Design the upper of two payload decks under a drone. Datum is the centre of the column it hangs from; x to the right, y to the rear, in mm.

- Column: foot 30 across, bore 14 for leads, four M4 threads on a 22 circle, at 45 degrees.
- Spacers to the lower deck, M3: (−88, ±44), (62, −44), (−30, 44).
- Control box: M3 at (55, 43) and (66, 43); its wall stands at x = 72.
- Computer on top: M3 at (53, 22) and (53, −26).
- Valve coil, 22 across, comes up through the deck at (0, −34).
- Camera below at (−52, 0), 30 square; leads rise past it.
- A can holder comes in from the left to about x = −82, up to 20 from the centre line.

A lance on the lower deck is pushed sideways with 12 N, 790 mm below. We build 20 a year.

Everything here is holes in a plane, so it is a laser-cut 6061 plate without bends, 167.5 × 100 mm, ending 0.5 mm short of the control box's wall. The M3 holes give only 0.2 mm of play to either side, so if the plate touched that wall, a wall slightly out of place would keep the screws from going in.

Thickness follows from the lance. Its push brings 12 × 0.79 = 9.5 N m into the column's 30 mm foot. A 3 mm plate is 3.4 times as stiff as a 2 mm one, and the lance's tip magnifies any flexing. Leads rise through a 32 × 64 mm window over the camera, which leaves two strips 18 mm wide. If half the moment crossed them, they would see 4,750 / 54 = 88 MPa, about a third of yield.

The coil's hole is 24 mm, 1 mm clear all round, and leaves 7 mm of plate before the column's foot. A notch in the left edge, 48 mm wide, clears the can holder. Outline corners have a 4 mm radius.

Sharp edges on the window and the column's hole would chafe the leads as the drone vibrates, so both are broken by 0.3 mm on both faces after cutting.

CAD program (CadQuery, mm):

```python
"""Upper deck."""

import math
import cadquery as cq

M3_CLEAR = 3.4
M4_CLEAR = 4.5
UPPER_DECK_T = 3  # it takes the lance's whole moment into the pylon's neck
DECK_LEFT, DECK_RIGHT, DECK_HALF = -96, 71.5, 50  # the right edge stops 0.5 short of the control box's wall
DECK_NOTCH = (-74, 48)  # clears the left can holder
DECK_POSTS = [(-88, -44), (-88, 44), (62, -44), (-30, 44)]
PYLON_BORE = 14
PYLON_FOOT_PCD = 22
CAMERA_X = -52
COMPUTER_AT = (53, -2)
COMPUTER_HOLE = 24
MANIFOLD_Y = -34
COIL_D = 22
BOX_SCREWS = [(55, 43), (66, 43)]
EDGE_BREAK = 0.3  # on both faces, round the two openings that leads pass
SIGNS = (-1, 1)


def polar(r, angle):
    return r * math.cos(math.radians(angle)), r * math.sin(math.radians(angle))


def circle_of(pcd):
    """Four holes on a pitch circle."""
    return [polar(pcd / 2, 45 + 90 * k) for k in range(4)]


COMPUTER_HOLES = [(0, k * COMPUTER_HOLE) for k in SIGNS]


def deck_outline():
    notch = (
        cq.Workplane("XY")
        .box(DECK_HALF, DECK_NOTCH[1], UPPER_DECK_T, centered=(False, True, False))
        .translate((DECK_NOTCH[0] - DECK_HALF, 0, 0))
    )
    return (
        cq.Workplane("XY")
        .box(DECK_RIGHT - DECK_LEFT, 2 * DECK_HALF, UPPER_DECK_T, centered=(False, True, False))
        .translate((DECK_LEFT, 0, 0))
        .cut(notch)
        .edges("|Z")
        .fillet(4)
    )


window = (
    cq.Workplane("XY")
    .box(32, 64, UPPER_DECK_T, centered=(True, True, False))
    .edges("|Z")
    .fillet(8)
    .translate((CAMERA_X + 4, 0, 0))
)

deck = (
    deck_outline()
    .cut(window)
    .faces(">Z")
    .workplane(origin=(0, 0, 0))
    .pushPoints(DECK_POSTS + BOX_SCREWS)
    .hole(M3_CLEAR)
    .pushPoints([(0, 0)])
    .hole(PYLON_BORE)
    .pushPoints([(0, MANIFOLD_Y)])
    .hole(COIL_D + 2)
    .pushPoints(circle_of(PYLON_FOOT_PCD))
    .hole(M4_CLEAR)
    .pushPoints([(COMPUTER_AT[0] + x, COMPUTER_AT[1] + y) for x, y in COMPUTER_HOLES])
    .hole(M3_CLEAR)
)

# The column's hole and the window
openings = cq.selectors.BoxSelector(
    (-PYLON_BORE / 2 - 1, -PYLON_BORE / 2 - 1, -1),
    (PYLON_BORE / 2 + 1, PYLON_BORE / 2 + 1, UPPER_DECK_T + 1),
    boundingbox=True,
) + cq.selectors.BoxSelector(
    (CAMERA_X + 4 - 17, -33, -1),
    (CAMERA_X + 4 + 17, 33, UPPER_DECK_T + 1),
    boundingbox=True,
)
deck = deck.faces("|Z").edges(openings).chamfer(EDGE_BREAK)

result = deck
```
